A salt water cell has a magnesium strip lying under a black carbon cathode. They must never touch, yet salt water must pass between them. Lengths in mm from the cathode's front end.

- Magnesium strip: 12 wide, 0.5 thick, from -6.5 to 43.5. It is drawn out at the front when spent, and a clip grips its bare front end.
- Cathode: 12 wide, 2 thick, from 0 to 52. A clip grips its bare rear end.
- A felt band holds the stack with a light squeeze and closes it from below.
- Hot-melt glue joins the separator to the cathode along both long edges, and to the felt underneath.
- The thinner the gap, the less voltage is lost.
- It stays soaked in salt water of up to 20%.
- One per cell, 20,000 a year.

Contact is most likely at the edges and ends, so a flat sheet between the two is not enough. The separator is a flat sleeve: one strip of nonwoven polyester, die-cut and folded round both edges of the magnesium. The fabric soaks up brine and is only 0.25 mm thick, which keeps the gap small.

It runs from -2 to 45.5. That is 2 mm past the cathode's front end and 2 mm past the magnesium's rear end, so neither can reach round while the strip lies in its place. It still leaves 4.5 mm of magnesium bare in front and 6.5 mm of cathode behind for the clips.

The strip's edges nearly meet underneath, with a 1 mm slit between them on the side away from the cathode, where the felt covers most of it. Leaving the slit open avoids an overlap that would make the stack uneven. The sleeve is glued to the cathode and the felt, so it stays in place when the spent strip is pulled out.

In a sleeve open at the rear, nothing stops a new strip. Pushed in more than 2 mm too far, its bare end comes out under the cathode and can short the cell. So the sleeve's rear 2 mm is filled with hot-melt glue, as a stop for the strip. The glue sets before the first strip goes in, so it doesn't stick to the magnesium.

CAD program (build123d, mm):

```python
"""Separator. A flat sleeve round the anode, which lies on z = 0.

The front is -y. The sleeve is centred on y = 0, which is 21.75 behind the cathode's front end.
ANODE_Y and CATHODE_Y are the middles of both electrodes, measured from the middle of the car; they only serve to work out the length.
"""

from build123d import *

CELL_W = 12
ANODE_L, ANODE_T, ANODE_Y = 50, 0.5, -2
CATHODE_L = 52
CATHODE_Y = 5.5
SEPARATOR_T, SEPARATOR_SLIT = 0.25, 1  # folded round both edges of the anode; its ends nearly meet underneath
SEPARATOR_MARGIN = 2  # it runs on this far past the cathode's front end and the anode's rear end
SEPARATOR_FRONT = CATHODE_Y - CATHODE_L / 2 - SEPARATOR_MARGIN
SEPARATOR_REAR = ANODE_Y + ANODE_L / 2 + SEPARATOR_MARGIN
SEPARATOR_L = SEPARATOR_REAR - SEPARATOR_FRONT

with BuildPart() as sleeve:
    with BuildSketch(Plane.XZ):
        with Locations((0, ANODE_T / 2)):
            SlotCenterToCenter(CELL_W, ANODE_T + 2 * SEPARATOR_T)
            SlotCenterToCenter(CELL_W, ANODE_T, mode=Mode.SUBTRACT)
        Rectangle(SEPARATOR_SLIT, SEPARATOR_T, align=(Align.CENTER, Align.MAX), mode=Mode.SUBTRACT)
    extrude(amount=SEPARATOR_L / 2, both=True)
    with BuildSketch(Plane.XZ.offset(-SEPARATOR_L / 2)):  # hot-melt glue fills the rear end and stops the anode; it sets before the anode goes in
        with Locations((0, ANODE_T / 2)):
            SlotCenterToCenter(CELL_W, ANODE_T)
    extrude(amount=SEPARATOR_MARGIN)

result = sleeve.part
```
